In the floor stand of a palletizing robot, this beam joins two parallel side beams and supports one edge of the plate that carries the robot. The side beams are 150 mm square hollow sections with 12 mm corner radii; their inner faces stand 600 mm apart, and their tops lie flush with the plate's underside. The robot's weight and tilting moment can press about 27 kN on the middle of the span. A conveyor passes below, so everything from 200 mm under the plate downward stays free. The stand is used in a dusty indoor hall, and 600 beams are needed a year.

The beam has to fill a 600 mm gap and carry 27 kN at its middle. I use the same section as its neighbours, 150 × 150 × 6 in S235, so its top lies flush under the plate and its underside ends level with theirs, 50 mm clear of the passage.

Taken as simply supported, it bends with 27 kN × 0.6 m / 4 = 4.05 kN m. The section modulus is about 153 cm³, so the stress is 26.5 MPa, against a yield of 235. What matters here is stiffness and a plain joint, not strength.

The ends are sawn square. Each butts on a flat side, and where its top and bottom walls meet the neighbours' rounded corners, a groove is left that takes the weld. It needs no holes or coping, and the ends stay as sawn because they disappear in the welds.

The part in CadQuery (millimetres):

```python
"""Cross beam. It lies along x with z up, and the origin is in its middle: the plate's underside is at z = 75."""

import cadquery as cq

FRAME_W = 900
BEAM = (150, 150, 6, 12)  # hollow section: width, height, wall, corner
CROSS_BEAM_L = FRAME_W - 2 * BEAM[0]

width, height, wall, radius = BEAM
length = CROSS_BEAM_L

bore = (
    cq.Workplane("YZ")
    .rect(width - 2 * wall, height - 2 * wall)
    .extrude(length / 2, both=True)
    .edges("|X")
    .fillet(radius - wall)
)

result = (
    cq.Workplane("YZ")
    .rect(width, height)
    .extrude(length / 2, both=True)
    .edges("|X")
    .fillet(radius)
    .cut(bore)
)
```
